Behind the end shield of a vehicle's wheel motor sit a brake, 56 mm across and 29 long, and an encoder 10 mm long, and this part encloses them and carries the motor's two connectors. From the end shield's back, which is 94 mm square, four M5 x 50 bolts on a 76 mm square must clamp the part with their heads seated 33 mm up, and the connectors (M12 thread 6 mm long, 15 mm hexagon) point sideways at 30 mm, 12 mm either side of the centre; their leads are plugged on from inside after the part is bolted down, and a flat lid with four M3 screws on 82 x 54 mm then shuts it. The motor opposite leaves 44 mm of length including the lid, the hall is dry, and yearly demand is 400.

The leads can only be plugged on once the cover is in place, so it has to be a tube, open at the far end, and not a cup.

It is milled from 6061-T6 and anodised: 94 mm square outside to match the end shield, with an 84 mm bore. That leaves 14 mm round the brake for fingers and leads. A length of 40 mm clears brake and encoder by 1 mm and leaves 4 mm for the lid.

The square's corners carry the bolts, outside the bore. Their heads are sunk 7 mm, below the lid. The M3 threads, 7 mm deep, sit in the thick of the wall beside them.

Both connectors screw straight into one flat side. The wall is 5 mm at its thinnest and nearly 7 on the connectors' axes, enough for their 6 mm threads without nuts.

CAD program (CadQuery, mm):

```python
"""Motor cover. Stands round brake and encoder. The leads are plugged on to its two sockets through the open end"""

import cadquery as cq

PITCH = {3: 0.5, 4: 0.7, 5: 0.8, 6: 1.0, 8: 1.25, 12: 1.5}
CLEAR = {3: 3.4, 4: 4.5, 5: 5.5, 6: 6.6, 8: 9.0}
COUNTERBORE = {5: 9.5, 6: 11.0}
MOTOR_W, MOTOR_CORNER, TIE_BOLTS = 94, 6, 76
COVER_L, COVER_ROOM, COVER_SINK, COVER_SOCKET_Y, COVER_SOCKET_Z = 40, 84, 7, 12, 30
LID_SCREWS = (82, 54)
LID_THREAD = 7
SOCKET_D = 12
SOCKET_THREAD = 6


def core_drill(d):
    return round(d - PITCH[d] + 0.01, 1)


cover = (
    cq.Workplane("XY")
    .rect(MOTOR_W, MOTOR_W)
    .extrude(COVER_L)
    .edges("|Z")
    .chamfer(MOTOR_CORNER)
    .faces(">Z")
    .workplane(origin=(0, 0, COVER_L))
    .hole(COVER_ROOM)
    .rarray(TIE_BOLTS, TIE_BOLTS, 2, 2)
    .cboreHole(CLEAR[5], COUNTERBORE[5], COVER_SINK)
    # blind threads, drilled three pitches deeper
    .rarray(*LID_SCREWS, 2, 2)
    .hole(3, LID_THREAD)
    .rarray(*LID_SCREWS, 2, 2)
    .hole(core_drill(3), LID_THREAD + 3 * PITCH[3])
)

sockets = (
    cq.Workplane("YZ", origin=(MOTOR_W / 2, 0, COVER_SOCKET_Z))
    .pushPoints([(-COVER_SOCKET_Y, 0), (COVER_SOCKET_Y, 0)])
    .circle(SOCKET_D / 2)
    .extrude(-2 * SOCKET_THREAD)
)

result = cover.cut(sockets)
```
